A lead-frame track stands over a machined iron deck on three supports. This is the one for its two ends, 600 a year, the same part left and right.

Measure z from the deck and y rearwards from the frames' front edge. The track bed's underside is at z = 188, from y = -12 to 130, with M6 screws at y = 16 and 122. Behind it a small actuator, 40 mm wide, lies along y with its underside at z = 172. Its feet take M4 screws at y = 172 and 330, 28 mm apart across. It pushes with up to 250 N along y. On the left a cable tray hangs on the plane y = -8 by one M5 screw at z = 87. The track's two drives push with up to 40 N each along the track, and the bed should not move by more than 0.01 mm. The deck can be tapped anywhere under the support.

Two seats at different heights have to keep their relation, so one piece carries both. It is cut from 40 mm plate of 6061, the actuator's own width, and black anodised. Milled from the side, the whole outline and the window come out in one direction.

The top is stepped: 188 mm under the bed, 172 mm under the actuator. A window of 288 x 102 mm lightens the plate and leaves legs 35 mm wide. Along the track the plate is at its weakest. Taken as two cantilevers 188 mm high, the legs give 80 x 188³ / (3 x 69,000 x 2 x 186,700) = 0.007 mm, even if one pier took the push of both drives.

Toes 30 mm long and 20 mm high stick out at front and rear. Their M8 screws go in from above, clear of the bed. Both piers have the tray's M5 hole, though only the left one uses it, so there is one part to make and stock.

The model, in FreeCAD:

```python
"""End pier. The origin lies on the deck, 730 mm in front of the frames' front edge, in the middle of the plate's thickness."""

import FreeCAD as App
import Part
from FreeCAD import Vector
import math

REAR, UP = Vector(0, 1, 0), Vector(0, 0, 1)
PITCH = {4: 0.7, 5: 0.8, 6: 1}
CLEARANCE = {8: 9}
SOLENOID_SIDE = 20
CHAIN = (28, 15)
CHAIN_R = 48
CHAIN_HIGH = 2 * CHAIN_R + CHAIN[1]
CHAIN_SPAN = CHAIN_HIGH + 1
SHORT_STAGE = 120
STAGE_W = 40
STAGE_TOP = 58
STAGE_HOME = 35
STAGE_FEET = 28
STAGE_FOOT_IN = 16
TRACK_Y, TRACK_Z = 730, 1000  # front edge and underside of the lead frame
DECK_Z = 778
TOE = (30, 20)  # length and height of the toes by which the pier is bolted down
BED_Y = (-12, 130)
BED_T = 34
PIER_LEG = (722, 1080)
REAR_RAIL = (1160, 24, 8)
WIDTH_STAGE_AT = Vector(0, 346, REAR_RAIL[2] - STAGE_TOP)
JAW_PIVOT_Z = 9
CLAW_TOP = JAW_PIVOT_Z - SOLENOID_SIDE / 2
INPUT_CHAIN_Z = CLAW_TOP - CHAIN_SPAN


def tap(size, length, grip, points, way):
    """Tapped holes for these screws, two pitches past their tips."""
    depth = math.ceil(length - grip + 2 * PITCH[size])
    return [Part.makeCylinder(size / 2, depth, point, way) for point in points]


front, rear = PIER_LEG
long, high = TOE
top = TRACK_Z - BED_T - DECK_Z
back = TRACK_Y + BED_Y[1]
step = TRACK_Z + WIDTH_STAGE_AT.z - DECK_Z

# The upright plate, from the front toe round to its top
points = [
    (front, high), (front - long, high), (front - long, 0),
    (rear + long, 0), (rear + long, high), (rear, high),
    (rear, step), (back, step), (back, top), (front, top),
]
profile = Part.makePolygon([Vector(-STAGE_W / 2, y, z) for y, z in points + points[:1]])
pier = Part.Face(profile).extrude(Vector(STAGE_W, 0, 0))

# Inner corners
corners = [Vector(0, front, high), Vector(0, rear, high), Vector(0, back, step)]
pier = pier.makeFillet(10, [e for e in pier.Edges
                            if any(e.CenterOfMass.distanceToPoint(c) < 0.001 for c in corners)])

# Window
window = Part.makeBox(STAGE_W, rear - front - 70, step - 70, Vector(-STAGE_W / 2, front + 35, 35))
window = window.makeFillet(20, [e for e in window.Edges if e.BoundBox.XLength > STAGE_W - 0.001])

# Toe screws
holes = [Part.makeCylinder(CLEARANCE[8] / 2, high, Vector(0, y, 0))
         for y in (front - long + 13, rear + long - 13)]

# Bed screws
holes += tap(6, 30, BED_T - 17, [Vector(0, TRACK_Y + y, top) for y in (16, 122)], -UP)

# Input tray screw
holes += tap(5, 20, 4, [Vector(0, front, TRACK_Z + INPUT_CHAIN_Z - 22 - DECK_Z)], REAR)

# Stage screws
ends = (STAGE_FOOT_IN, SHORT_STAGE + 2 * STAGE_HOME - STAGE_FOOT_IN)
holes += tap(4, 12, 5.5, [Vector(x, TRACK_Y + WIDTH_STAGE_AT.y - end, step)
                          for end in ends for x in (-STAGE_FEET / 2, STAGE_FEET / 2)], -UP)

result = pier.cut([window] + holes)
Part.show(result)
```
